- Holds two bearings on one axis at the motor side of a hoist's frame: the chain wheel's rear bearing and the pinion shaft's.
- Datum: the frame's machined face, z 0, into the frame positive.
- Frame: bore 100 mm; M8 threads at radius 58, at 25, 115, 205 and 295 degrees.
- Wheel bearing 50 x 90 x 23, from z -4 to 19. It carries 22 kN, up to 35 kN when the overload clutch slips, and up to 50 kN once if the lower limit switch fails under full load.
- Pinion bearing 20 x 42 x 12, from z -21 to -9, at 1,400 rpm.
- A clutch flange 88 mm across turns beyond z -26; its 28.5 mm nose reaches in to the pinion bearing.
- Dry room, both bearings sealed. 3,000 a year.

The 50 kN should reach the frame without loading any screw. A spigot 18 mm long fits the 100 mm bore, and the wheel bearing sits inside it, so the force crosses a ring only 5 mm thick in compression: 50,000 / (100 x 18) = 28 MPa on the frame. A380 is strong enough for that, and a die casting leaves little to cut.

Wheel and pinion shaft run one inside the other, so spigot and both seats are turned in one chucking. The wheel bearing stops on a shoulder at z -4, and the pinion bearing on one at z -21.

The back wall is 3 mm thick and ends at z -24, which leaves 2 mm to the turning clutch; a 34 mm hole lets the nose through. The flange, 140 mm across and 6 mm thick, takes the four screws, which only hold the part in place.

CAD program (build123d, mm):

```python
"""Bearing holder."""

import math
from build123d import *

PRESS = 0.04
SLIP = -0.02
CLEARANCE = {3: 3.2, 4: 4.5, 5: 5.5, 6: 6.6, 8: 9}


def polar(r, angle):
    return (r * math.cos(math.radians(angle)), r * math.sin(math.radians(angle)))


def circle_of(n, r, start=0):
    return [polar(r, start + k * 360 / n) for k in range(n)]


WHEEL_SEATS = (-52, 39)
PINION_SEAT = -69
BEARINGS = {4210: (50, 90, 23), 6004: (20, 42, 12), 6205: (25, 52, 15), 6206: (30, 62, 16), 6210: (50, 90, 20), 6302: (15, 42, 13), 6305: (25, 62, 17)}
HOLDER_D, HOLDER_Z, HOLDER_T, HOLDER_L, HOLDER_RIM, HOLDER_SCREWS = 100, -48, 6, 18, 140, circle_of(4, 58, 25)


def rod(d, z0, z1, at=((0, 0),), mode=Mode.ADD):
    with Locations(*[(x, y, (z0 + z1) / 2) for x, y in at]):
        Cylinder(d / 2, abs(z1 - z0), mode=mode)


def bore(d, z0, z1, at=((0, 0),)):
    rod(d, z0, z1, at, Mode.SUBTRACT)


def turn(*points, mode=Mode.ADD):
    """Revolves an outline of (diameter, z) about z; a third number rounds that corner."""
    with BuildSketch(Plane.XZ) as half:
        with BuildLine():
            Polyline(*[(d / 2, z) for d, z, *_ in points], close=True)
        make_face()
        for d, z, r in (point for point in points if len(point) == 3):
            fillet(half.vertices().sort_by_distance((d / 2, z, 0))[0], r)
    revolve(half.sketch, axis=Axis.Z, mode=mode)


wheel, pinion, seat = WHEEL_SEATS[0] - HOLDER_Z, PINION_SEAT - HOLDER_Z, BEARINGS[4210][1] - PRESS / 2
with BuildPart() as holder:
    turn((34, pinion - 3), (52, pinion - 3, 2), (53, -11, 2), (100, -11, 2), (100.5, -HOLDER_T, 2), (HOLDER_RIM - 0.5, -HOLDER_T, 1.5), (HOLDER_RIM, 0),
         (HOLDER_D + SLIP, 0), (HOLDER_D + SLIP, HOLDER_L - 1), (HOLDER_D - 1, HOLDER_L), (seat + 1, HOLDER_L), (seat, HOLDER_L - 1), (seat, wheel),
         (80, wheel), (80, wheel - 2), (43, wheel - 2), (BEARINGS[6004][1], wheel - 3), (BEARINGS[6004][1], pinion), (34, pinion))
    bore(CLEARANCE[8], -HOLDER_T, 0, HOLDER_SCREWS)

result = holder.part
```
